An idler's fork slides along a beam on two upright cheeks. A side push on the idler twists the pair out of line, so the cheeks need tying together over the beam.

Datum: the rear face of the fork's back, at the level of the cheeks' top edges. The cheeks are 4 mm thick with 61 mm between them. Their top edges run straight for 243.8 mm rearward, then round off. The beam between them is 60 mm wide and its top lies 2 mm below datum, so nothing may hang down. Above, 15 mm is free, but for a cross rib of the fork that will be welded on top of the piece, over its first 16 mm.

The idler's axis is 117 mm ahead of the datum and gets pushed sideways with 1 kN. The first guide bolt is 94 mm behind the datum with a new track, and up to 132 mm once the fork has moved forward to take up wear. Mud collects on the beam and must get out. 200 a year.

With the fork fully forward, the push makes 1 kN x 249 mm = 249 Nm about the first guide bolt. With the cheeks 65 mm apart, middle to middle, one is pulled and the other pressed with 3.8 kN. They stay in line only if they can't slide past each other, so a flat plate on top closes them to a channel.

The plate is 2 mm S355, 65 mm wide and 243.8 mm long, as far as the cheeks are straight. It ends 2 mm inside each cheek's outer face, which leaves a ledge for the weld.

Three slots of 36 x 56 mm let mud out. Between them and at both ends stay bands of 19 mm, the first of them under the fork's rib, and along each cheek a strip of 14.5 mm. The round slot ends leave no sharp corners where the bands bend. The laser cuts it all in one go.

CAD program (CadQuery, mm):

```python
"""Fork bridge. Closes the two cheeks to a channel over the beam, which holds the idler in line against a push from the side."""

import cadquery as cq

TRACK_MID = 915
PITCH = 38.1  # ISO 1275 C212A double-pitch chain
TOP_LINKS = 37
SHAFT_Y = TRACK_MID + (TOP_LINKS - 1) * PITCH / 2
IDLER_Y = 2 * TRACK_MID - SHAFT_Y
BEAM_TUBE = {"type": "box", "w": 60, "h": 120, "wall": 2, "r": 4}
PLATE_T = 4
FORK_Y = IDLER_Y + 117  # back of the fork
CHEEK_END = 605
CHEEK_R = 15
CHEEK_X = BEAM_TUBE["w"] / 2 + 0.5
BRIDGE_L, BRIDGE_T, BRIDGE_WINDOW, BRIDGE_WINDOWS = CHEEK_END - CHEEK_R - FORK_Y, 2, (36, 56), 3

width, length = BRIDGE_WINDOW
bridge = (
    cq.Workplane("XY", origin=(0, BRIDGE_L / 2, 0))
    .rect(2 * CHEEK_X + PLATE_T, BRIDGE_L)
    .rarray(1, (BRIDGE_L + length) / (BRIDGE_WINDOWS + 1), 1, BRIDGE_WINDOWS)
    .slot2D(length, width, 90)  # let mud out
    .extrude(BRIDGE_T)
)

result = bridge
```
